The oil in a diffusion pump is checked by drawing a plug from an upright filling pipe. This part hangs from the plug and shows the level. Depths are from the pipe's top face.

- Plug: blind socket facing down, 4.1 mm wide and 6 mm deep, with its mouth at depth 4.
- Pipe bore: 8 mm. Another plug fills it from depth 56 down.
- Lowest permitted oil (225 ml) wets to depth 26.5; highest (280 ml) to depth 23.5. Both allow for oil creeping up the narrow bore.
- Both levels must stay readable after years of wiping and solvent.
- Lives in hot oil under vacuum, so nothing may flake off or trap air.
- 300 a year.

The two levels lie only 3 mm apart, so the marks have to be narrow and permanent. I turn two grooves into bright stainless 304 rod, each 1 mm wide and 0.3 mm deep. Paint or etching could wear or flake; a shallow open groove does neither, and holds no air.

The rod is 4 mm thick, which leaves 0.05 mm all round in the socket for brazing and 2 mm to the pipe's bore. It is 44 mm long. With 6 mm in the socket its tip hangs at depth 42, well below the lowest level and 14 mm clear of the lower plug.

The grooves start 15 and 18 mm above the tip, which puts their middles at depths 26.5 and 23.5. The rod is held short while they are cut, so that it does not bend away from the tool.

The part in OpenSCAD (millimetres):

```openscad
// Dipstick. Two grooves mark the lowest and the highest oil level.
// The tip is at z = 0 and z points up; the pipe's top face, from which depths count, is at z = 42.

$fn = 96;

STICK_R = 2;
STICK_L = 44;
MARKS = [15, 18];  // 225 and 280 ml, with the 4 that oil climbs in the narrow bore
MARK_W = 1;
MARK_DEPTH = 0.3;
eps = 0.01;

module make_tube(outer_r, inner_r, length) {
    linear_extrude(length)
        difference() {
            circle(outer_r);
            circle(inner_r);
        }
}

difference() {
    cylinder(r = STICK_R, h = STICK_L);
    for (z = MARKS)
        translate([0, 0, z])
            make_tube(STICK_R + eps, STICK_R - MARK_DEPTH, MARK_W);
}
```
